The part is the outer frame of a refrigerator shelf. Twenty-three 5 mm wires will be welded on top, running front to rear, and a cross brace between its two sides at mid-depth.

Datum: shelf centre, x right, y rearward. Four clips carry it, and their seats are centred at (-279, 312), (262, 312), (-279, -312) and (305, -264) mm. The shelf uprights' faces leave 318 mm to the right and 325 mm to front and rear; the neighbouring shelf begins beyond x = -317. The left-hand column uses the same shelf, with its clips mirrored.

A shelf carries 113 kg. Count on the brace taking up to 5/8 of that and handing half to the middle of each side. The shelf has to go in tilted through an opening 538 mm wide. It lives at 1 to 5 °C, often wet, with food spilled on it. Six per cabinet, 7,200 a year.

The brace hands each side 113 × 9.81 × 5/8 / 2 = 346 N at mid-span. Over 624 mm between front and rear rods, that bends the side with 346 × 624 / 4 = 54.0 N m. A 12 mm round rod has a section modulus of 170 mm³, so it sees 318 MPa. Structural steel S355 yields at 355 MPa. A 10 mm rod would see 550 MPa and stay bent.

The frame is one rod bent to a closed hoop, 622 × 636 mm outside, which puts its centre lines over the clips' seats at ±305 and ±312 mm. The corners are bent to 18 mm on the centre line, 1.5 times the rod's diameter. The ends meet in the middle of the rear side and are butt welded, away from the highly loaded sides.

Epoxy coating follows once the whole shelf is welded, so the welds are covered too.

CAD program (OpenSCAD, mm):

```openscad
// Shelf frame.

$fn = 96;

SHELF_W = 622;
SHELF_D = 636;
ROD_D = 12;
ROD_X = (SHELF_W - ROD_D) / 2;
ROD_Y = (SHELF_D - ROD_D) / 2;
SHELF_BEND = 1.5 * ROD_D;
r = SHELF_BEND;
d = ROD_D;
END_X = 0.1; // each rod end stops this far from the middle
eps = 0.01;

module bend() {
    rotate_extrude(angle = 90)
        translate([r, 0])
            circle(d = d);
}

union() {
    // back, split in the middle
    for (x = [0, 1])
        mirror([x, 0, 0])
            translate([END_X, ROD_Y, 0])
                rotate([0, 90, 0])
                    cylinder(d = d, h = ROD_X - r - END_X + eps);

    // sides
    for (x = [-ROD_X, ROD_X])
        translate([x, 0, 0])
            rotate([90, 0, 0])
                cylinder(d = d, h = 2 * (ROD_Y - r + eps), center = true);

    // front
    translate([0, -ROD_Y, 0])
        rotate([0, 90, 0])
            cylinder(d = d, h = 2 * (ROD_X - r + eps), center = true);

    // corners
    for (x = [0, 1], y = [0, 1])
        mirror([x, 0, 0])
            mirror([0, y, 0])
                translate([ROD_X - r, ROD_Y - r, 0])
                    bend();
}
```
